Design the sacrificial strip that lies on a router's slotted bed. It supports a vacuum table and, with the table off, the work itself.

- The bed has T-slots every 48 mm, with mouths 9 mm wide. Each strip is centred on one slot; the next strip is centred 96 mm away. The slot between them must stay open for clamps.
- The vacuum table's base is 1226 mm long and needs support over its full length.
- M6 T-nuts sit in the slot 500 mm either side of the strip's middle. Their thread runs from 1 to 9 mm below the bed's surface, and the slot is 16.5 mm deep.
- The cutter may run 3 mm into the upper face and must not meet metal.
- Worst load: 1,670 N pressing down on one strip, through work at least 100 mm long.
- Dry indoor use. The strip is replaced when worn.
- 1,500 a year.

A part that is meant to be cut should be cheap and kind to cutters, so this is MDF, sawn from 25 mm board and bored. Even with the whole 1,670 N on 100 mm of one strip, the pressure is 1,670 / (80 x 100) = 0.21 N/mm², so strength decides nothing.

The width is 80 mm. At a 96 mm pitch that leaves a 16 mm gap centred over the free slot, wide enough to reach its 9 mm mouth. The length follows the table base at 1226 mm.

Thickness comes from the screws. The counterbores are 11 mm deep, so a 6 mm high M6 head lies 5 mm below the surface, 2 mm under the deepest permitted cut. The 14 mm of board left below the head lets an M6 x 25 screw pass right through the T-nut's thread and still end 5.5 mm above the slot's floor.

CAD program (CadQuery, mm):

```python
"""Spoil strip."""

import cadquery as cq

SLOT_PITCH = 48
STRIP_T, STRIP_GAP, STRIP_SCREW_PITCH = 25, 16, 1000
TABLE_L = 1219
LEDGE = 7
BASE_L = TABLE_L + LEDGE
STRIP_W = 2 * SLOT_PITCH - STRIP_GAP
CLEARANCE = {3: 3.4, 4: 4.5, 5: 5.5, 6: 6.6, 8: 9}

result = (
    cq.Workplane("XY")
    .box(STRIP_W, BASE_L, STRIP_T, centered=(True, True, False))
    .faces(">Z")
    .workplane(origin=(0, 0, STRIP_T))
    .rarray(1, STRIP_SCREW_PITCH, 1, 2)
    .cboreHole(CLEARANCE[6], 12, 11)
)
```
